Seven cables rise through the vertical axis of a robot and twist by up to 180° each way as it turns. They pass a steel sleeve that turns with the upper body, and they must not rub on steel or on its edges.

Please design what goes between. Taking the top of the sleeve's collar as zero, the sleeve runs down to -316, with a plain 80 mm bore all the way. The collar is 98 across. The bundle fits a 73 mm circle, and the cables bend away to the side both above and below. There is free space beyond both ends.

The part goes in from above after the sleeve is fitted, and must neither turn nor creep downwards. The place is dry apart from traces of grease.

Between a 73 mm bundle and an 80 mm bore there are only 3.5 mm a side, so this is a thin tube. I turn it from acetal tube, which is smooth against cable jackets and stiff enough to be pressed in.

The bore is 74, and the wall just under 3 mm. Only the top 40 mm grips the sleeve, with 0.08 of interference. Below that the outside is 79.8, so the long tube slides in freely, and its lower end is tapered to find the bore.

With that grip alone, the liner could turn in the cold. Acetal shrinks by about 0.0001 per kelvin more than steel, which is 0.008 mm on 80, so a grip of 0.08 at 20 °C is gone at 10 °C. So the rim of its collar has a notch 2.7 wide and 2 deep, which fits over a pin in the sleeve with 0.1 a side. I ask the sleeve's designer for that pin: 2.5 x 8, pressed 5 deep into the top of the sleeve's collar, 43.5 from the axis. The pin then stands 1 mm below the top of the liner, clear of the cables.

A collar of 88 x 4 rests on the sleeve's own collar and stops it from creeping down. The liner is 318 long below the collar, which puts its end 2 mm past the steel edge.

Both mouths are flared where the cables bend away. The upper opens by 4 mm a side over 10 mm of height, and the lower by 1.5 over 5.

CAD program (CadQuery, mm):

```python
"""Sleeve liner."""

import cadquery as cq

PLAY = 0.1                   # clearance a side in the sleeve's bore, below the grip
TIGHT = 0.08                 # interference of a pressed sleeve

SLEEVE_1_LENGTH = 312
SLEEVE_1_BORE = 80
SLEEVE_1_COLLAR = (98, 4)
LINER_BORE = 74
LINER_COLLAR = (88, 4)
LINER_NOTCH = (2.7, 2)       # width and depth, in the collar's rim: a 2.5 pin in the sleeve's collar keeps the liner from turning
LINER_LENGTH = SLEEVE_1_LENGTH + SLEEVE_1_COLLAR[1] + 2
LINER_PROFILE = [(LINER_BORE / 2 + 1.5, -LINER_LENGTH), (SLEEVE_1_BORE / 2 - 0.5, -LINER_LENGTH), ((SLEEVE_1_BORE - 2 * PLAY) / 2, 2 - LINER_LENGTH), ((SLEEVE_1_BORE - 2 * PLAY) / 2, -42),
                 ((SLEEVE_1_BORE + TIGHT) / 2, -40), ((SLEEVE_1_BORE + TIGHT) / 2, 0), (LINER_COLLAR[0] / 2, 0), (LINER_COLLAR[0] / 2, LINER_COLLAR[1]),
                 (LINER_BORE / 2 + 4, LINER_COLLAR[1]), (LINER_BORE / 2, -6), (LINER_BORE / 2, 5 - LINER_LENGTH)]

notch = (
    cq.Workplane("XY")
    .box(2 * LINER_NOTCH[1], LINER_NOTCH[0], 3 * LINER_COLLAR[1])
    .translate((LINER_COLLAR[0] / 2, 0, 0))
)

result = (
    cq.Workplane("XZ")
    .polyline(LINER_PROFILE)
    .close()
    .revolve(360, (0, 0, 0), (0, 1, 0))
    .cut(notch)
)
```
